We need the piece that holds the plain end of a wheel axle in the side plate of a tracked robot.

Measure from the plate's inside face. The plate is 4.76 thick, with a 26 bore and six countersunk holes for M3 x 10 screws on a 35 circle, driven from outside. The axle's end is 9.96 in diameter and reaches 0.5 beyond the inside face, into the plate's bore. Its 17 shoulder must stop 6.5 short of that face. The end stands 1.5 off the bore's centre, toward one of the screws, and must turn there when the track is tensioned; it is locked at its other end.

The axle presses sideways with up to 200 N. Dust and splashed water must not get in along it. 80 a year.

The flange has to centre in the plate, hold an axle end that sits off centre, and keep dirt out. It is turned from 6061; the load is small, 200 N on 10 x 7 mm, or 3 MPa.

A 25.96 spigot fits the plate's bore and ends flush with its outside, so nothing stands out to catch rubble. The 41 rim is 6.5 thick, which puts its face where the axle's shoulder must stop. It also gives the six M3 screws their threads, so no nuts are needed inside.

The 10 mm seat is bored 1.5 off centre toward the first screw. It is blind and 7.5 deep: the axle's end has 0.5 to spare, and 3.76 of solid metal closes the plate without a seal. A 0.4 chamfer leads the axle in.

The part in FreeCAD (millimetres):

```python
"""Axle flange."""

import math
import FreeCAD as App
import Part
from FreeCAD import Vector

PLATE_T = 4.76
SPIGOT_D, RING_PCD, RING_SCREWS = 26, 35, 6
FLANGE_D = 41
FLANGE_T = 6.5
AXLE_END_D = 10
FLANGE_FLOOR = 1
ECCENTRIC = 1.5
LEAD_IN = 0.4


def polar(radius, count, first=0):
    """Points evenly spaced on a circle."""
    return [(radius * math.cos(a), radius * math.sin(a)) for a in (math.radians(first + 360 * k / count) for k in range(count))]


RING = polar(RING_PCD / 2, RING_SCREWS)


def half_section(*points):
    """Half the section of a turned piece, from corners (diameter, z) or (diameter, z, chamfer)."""
    corners = [Vector(d / 2, 0, z) for d, z, *_ in points]
    outline = []
    for k, (_, _, *size) in enumerate(points):
        here, neighbours = corners[k], (corners[k - 1], corners[(k + 1) % len(points)])
        outline += [here + (other - here).normalize() * size[0] for other in neighbours] if size else [here]
    return Part.Face(Part.makePolygon(outline + outline[:1]))


def rims(shape, d, z):
    """The round edges of that diameter at that height."""
    return [e for e in shape.Edges if isinstance(e.Curve, Part.Circle) and abs(2 * e.Curve.Radius - d) + abs(e.Curve.Center.z - z) < 0.001]


SPIGOT = SPIGOT_D - 0.04


def flange(seat_depth):
    """An axle's flange. Its seat stands off centre toward the first screw, as the axle's end does."""
    section = half_section((0, -FLANGE_T), (FLANGE_D, -FLANGE_T, LEAD_IN), (FLANGE_D, 0, LEAD_IN), (SPIGOT, 0), (SPIGOT, PLATE_T, 0.3), (0, PLATE_T))
    part = section.revolve(Vector(0, 0, 0), Vector(0, 0, 1), 360)
    part = part.cut(Part.makeCylinder(AXLE_END_D / 2, seat_depth, Vector(ECCENTRIC, 0, -FLANGE_T)))
    part = part.makeChamfer(LEAD_IN, rims(part, AXLE_END_D, -FLANGE_T))
    holes = [Part.makeCylinder(3 / 2, FLANGE_T + 2, Vector(x, y, -FLANGE_T - 1)) for x, y in RING]  # M3
    return part.cut(holes)


def make_axle_flange():
    return flange(FLANGE_T + FLANGE_FLOOR)


result = make_axle_flange()
Part.show(result)
```
